Design the middle segment of a ring finger for a cord-driven prosthetic hand. It links two elastic joints and passes the cord on to the fingertip.

Datum: the inner pivot; x toward the tip, z out of the back.

- Outer pivot at x 27.3, z -3.4, its frame turned 14° down.
- Each joint's rubber hinge has a round end of 5.5 mm, 10 mm wide, lying 6 mm inside this segment from its pivot, on a 2.2 mm web.
- The inner joint bends 80° and the outer 45°. The neighbours take half of each. Just above the hinges, 1.6 mm stays open between two segments.
- Inner neighbour: 17.5 mm wide, 6.3 mm above the pivot and 12 mm below. Outer neighbour: 16.5 mm wide, 6 mm above and 11 mm below.
- Cord of 1 mm, 5.2 mm under both pivots; up to 230 N.
- Hinges wear and get changed by hand.
- 50 a year, each to its wearer's scale.

Two hinge seats and a cord channel have to share a short body. The channel is 3 mm wide and runs straight between its mouths in the two bevelled ends, each 5.2 mm below its pivot, square to that joint's own x. With seats of 5.4 mm this leaves at least 1.1 mm of plastic between channel and seat.

Scaled one-offs suit filament printing. I use PLA and stand the segment upright, so that the channel rises through the layers.

The seats are slightly smaller than the hinges' round ends, which are pushed in from the side past a 0.5 mm lip, up to a blind end. One seat opens to the left and one to the right. A worn hinge comes out the way it went in.

Below the hinges the inner end is bevelled by 40° and the outer by 22.5°, this segment's half of each bend. The skin tapers from 17.5 to 16.5 mm to meet both neighbours, and the rims are rounded by 0.6 mm.

The palm side of the channel's mouths is rounded, to a radius of 6 mm at the inner end and 4 mm at the outer. With the inner joint fully bent, the cord turns by over 40° there, and on a sharp edge at 230 N it would bite into the plastic and fray. On 4 mm it presses with 230 / (4 x 1) = 58 N/mm², just under the 60 or so that PLA bears, and on 6 mm with 38. A plain fillet of 4 mm would run 10 mm down the inner bevel, which has under 9 left below the channel. So each rounding ends where the cord leaves it square to the bevel, 11.9 mm from the inner pivot and 7.9 mm from the outer. At a full bend of both joints the cord's way here is about 1.8 mm shorter than over sharp edges, and with both neighbours rounded as below about 3.5 mm in all. The cord must then be drawn in over 3 mm further to shut the finger.

I ask the designers of both neighbours to round their mouths in the same way, to 4 mm. Theirs then end within 0.1 mm of these. Left sharp, they would take nearly the whole turn of the cord on their own edges.

The model, in build123d:

```python
"""Ring middle."""

import math
from collections import namedtuple
from build123d import *

GAP = 1.6  # between two segments, on the back
SEAT = 5.4
SEAT_LIP, SEAT_RAMP = 0.5, 1.2  # a bulb is pushed in sideways over this lip, whose square side then keeps it in
SPAN = 6  # from the pivot to the middle of a bulb
THROAT, MOUTH = 2.6, 4  # the seat's slot flares, so that the web bends over its whole length, and its cheeks keep it from kinking
FINGER_HINGE_WIDTH = 10
END_PLAY = 0.1  # at each end of a bulb
LEAD_IN = 0.4
CHANNEL = 3
TURN_RADII, TURN_HALF = (6, 4), 3.7  # the palm side of the channel's inner and outer mouth, over which the cord turns, and half the width to which it opens
TURN_SINK = 0.01  # the rounding starts this little inside the channel, so that the two surfaces cross cleanly
FINGER_ARM, THUMB_ARM = 5.2, 10  # how far under its hinges a cord's channel runs
KNUCKLE_COVER = 3.5  # at a knuckle it runs this close to the pad, so that the knuckle leads and the finger wraps before it rolls up
Finger = namedtuple("Finger", "knuckle splay roll lengths neck widths deep recess back")
FINGERS = {
    "Index": Finger((7.5, -106.5, 43), 8.5, 0, (41.5, 27.5, 25.5), 17, (18.5, 17.5, 17, 17.5), 12.5, 20, 3.5),
    "Middle": Finger((-12.5, -99.5, 44), 9, 1.5, (45, 28.5, 26.5), 16, (17.5, 18, 17.5, 18), 12.5, 18, 2.8),
    "Ring": Finger((-32, -92.5, 39), 12.5, 3, (41.5, 27.5, 25), 14.5, (17.5, 17.5, 16.5, 17.5), 12, 17, 2.4),
    "Little": Finger((-50, -78.5, 29), 16.5, 11, (35.5, 21, 25), 13, (14.5, 15, 14, 14.5), 10.5, 14.5, 1.6),
}
FINGER_CURVE = (14, 14, 10)  # built into root, middle segment and tip
FINGER_BACK = 6.3  # from hinge to back
FINGER_RANGES = (45, 80, 45)  # the bevels on the palm side meet at these angles
FULLNESS = 0.92  # of a digit's section: 1 is nearly square
OVERRUN = 2  # a segment's skin runs this far past its pivots before its ends are cut
BACK_SWELL, PAD_SWELL = 0.3, 0.5  # the steps by which a finger swells and narrows along its length
RIM = 0.6  # radius round a segment's ends
BACKWARD = Rot(0, 0, 180)


def faired(rows, steps=3):
    """Sections on the cubic B-spline that the rows control, from the first row to the last."""
    first, last = ([2 * a - b for a, b in zip(*pair)] for pair in ((rows[0], rows[1]), (rows[-1], rows[-2])))
    net = [first, *rows, last]
    shares = [((1 - t) ** 3, 3 * t**3 - 6 * t**2 + 4, 3 * (t + t**2 - t**3) + 1, t**3) for t in (k / steps for k in range(steps))]
    return [[sum(s * v for s, v in zip(share, column)) / 6 for column in zip(*net[i : i + 4])] for i in range(len(rows) - 1) for share in shares] + [rows[-1]]


def section(points):
    """The flat face inside a closed B-spline."""
    with BuildLine() as outline:
        BSpline(points, range(len(points) + 1), 3, periodic=True)
    return Face(outline.wire())


def digit_skin(rows):
    """A smooth solid along x through rows of (x, width, back, pad)."""
    side = 3 / (2 + FULLNESS)
    corner = side * FULLNESS
    oval = [(-corner, -corner), (0, -side), (corner, -corner), (side, 0), (corner, corner), (0, side), (-corner, corner), (-side, 0)]
    with BuildPart() as skin:
        loft([section([(x, u * width / 2, (back + pad) / 2 + v * (back - pad) / 2) for u, v in oval]) for x, width, back, pad in faired(rows)])
    return skin.part


def tan(degrees):
    return math.tan(math.radians(degrees))


def point(frame, *xyz):
    return (frame * Pos(*xyz)).position


def joint_room(bevel, lean=0, size=30):
    """All that lies behind a segment's end: a face above the hinge, and under it a bevel that points at the pivot."""
    face = GAP / 2
    with BuildPart() as room:
        with BuildSketch(Plane.XZ):
            Polygon((-size, size), (-size, -size), (size * tan(bevel), -size), (face, -face / tan(bevel)), (face, MOUTH / 2 - LEAD_IN), (face + size * tan(lean), size), align=None)
        extrude(amount=size, both=True)
    return room.part


def side_seat(width, through=20):
    """A hinge slides into this from +y, over a lip, as far as its blind end."""
    end, radius = width / 2 + END_PLAY, SEAT / 2
    with BuildPart() as seat:
        with BuildSketch(Plane.XZ.offset(end)):
            Polygon((-GAP, MOUTH / 2), (-GAP, 0), (SPAN, 0), (SPAN, THROAT / 2), (SPAN - SEAT / 3, THROAT / 2), (0, MOUTH / 2), align=None)
            mirror(about=Plane.XZ)
        extrude(amount=-end - through)
        with BuildSketch():
            flank = [(0, -end), (radius, -end), (radius, end), (radius - SEAT_LIP, end), (radius, end + SEAT_RAMP), (radius, through), (0, through)]
            Polygon(*((SPAN - r, y) for r, y in reversed(flank)), align=None)
        revolve(axis=Axis((SPAN, 0, 0), (0, 1, 0)))
    return seat.part


def bore(start, end, diameter, past=0):
    """A straight passage, which runs on past both points."""
    along = (end - start).normalized()
    with BuildPart() as passage:
        with BuildSketch(Plane(start - along * past, z_dir=along)):
            Circle(diameter / 2)
        extrude(amount=(end - start).length + 2 * past)
    return passage.part


def chord(k):
    """From a segment's inner joint to its own centre line."""
    return Rot(0, FINGER_CURVE[k] / 2, 0)


def reach(finger, k):
    """From a segment's inner joint to its outer one."""
    return chord(k) * Pos(finger.lengths[k], 0, 0) * chord(k)


def cord_arms(digit):
    """How far under each of a digit's joints its channel runs."""
    return [THUMB_ARM] * 2 if digit == "Thumb" else [FINGERS[digit].deep - KNUCKLE_COVER, FINGER_ARM, FINGER_ARM]


def rims(segment):
    """The edges in which a segment's skin meets its ends."""
    skin = segment.faces().filter_by(GeomType.BSPLINE).edges()
    return [edge for edge in segment.faces().filter_by(GeomType.PLANE).edges() if edge in skin]


def channel_mouths(outer, bevels, arms):
    """Where a segment's channel opens in its two bevels."""
    return Vector(arms[0] * tan(bevels[0]), 0, -arms[0]), point(outer, -arms[1] * tan(bevels[1]), 0, -arms[1])


def cord_mouth(pivot, mouth, far, radius):
    """The palm side of a channel's mouth, rounded until the cord leaves it square to the bevel."""
    along, down = (far - mouth).normalized(), mouth - pivot
    depth = (radius + CHANNEL / 2) / tan(along.get_angle(down))  # the rounding's centre lies in the bevel
    with BuildPart() as flare:
        with BuildSketch(Plane(mouth, x_dir=along, z_dir=along.cross(down).cross(along))):
            with Locations((depth, 0)):
                Rectangle(depth + CHANNEL, TURN_HALF, align=(Align.MAX, Align.MIN))
            with Locations((depth, radius + CHANNEL / 2 - TURN_SINK)):
                Circle(radius, mode=Mode.SUBTRACT)
        revolve(axis=Axis(mouth, along), revolution_arc=180)  # the half toward the palm; the seat's side stays whole
    return flare.part


def link(skin, outer, bevels, hinge_width, arms, lean=0):
    """A segment with a hinge at each end and the cord's channel between them."""
    with BuildPart() as segment:
        add(skin)
        add(joint_room(bevels[0]), mode=Mode.SUBTRACT)
        add(joint_room(bevels[1], lean).moved(outer * BACKWARD), mode=Mode.SUBTRACT)
        fillet(rims(segment), RIM)
        add(side_seat(hinge_width), mode=Mode.SUBTRACT)
        add(side_seat(hinge_width).moved(outer * BACKWARD), mode=Mode.SUBTRACT)
        start, end = channel_mouths(outer, bevels, arms)
        add(bore(start, end, CHANNEL, past=CHANNEL), mode=Mode.SUBTRACT)
        add(cord_mouth(Vector(0, 0, 0), start, end, TURN_RADII[0]), mode=Mode.SUBTRACT)
        add(cord_mouth(outer.position, end, start, TURN_RADII[1]), mode=Mode.SUBTRACT)
    return segment.part


name = "Ring"

finger = FINGERS[name]
length, (inner, outer), pad = finger.lengths[1], finger.widths[1:3], -finger.deep
rows = [
    (-OVERRUN, inner, FINGER_BACK, pad),
    (length / 2, (inner + outer) / 2 + PAD_SWELL, FINGER_BACK, pad),
    (length + OVERRUN, outer, FINGER_BACK - BACK_SWELL, pad + 2 * PAD_SWELL),
]

result = link(digit_skin(rows).moved(chord(1)), reach(finger, 1), (FINGER_RANGES[1] / 2, FINGER_RANGES[2] / 2), FINGER_HINGE_WIDTH, cord_arms(name)[1:])
```
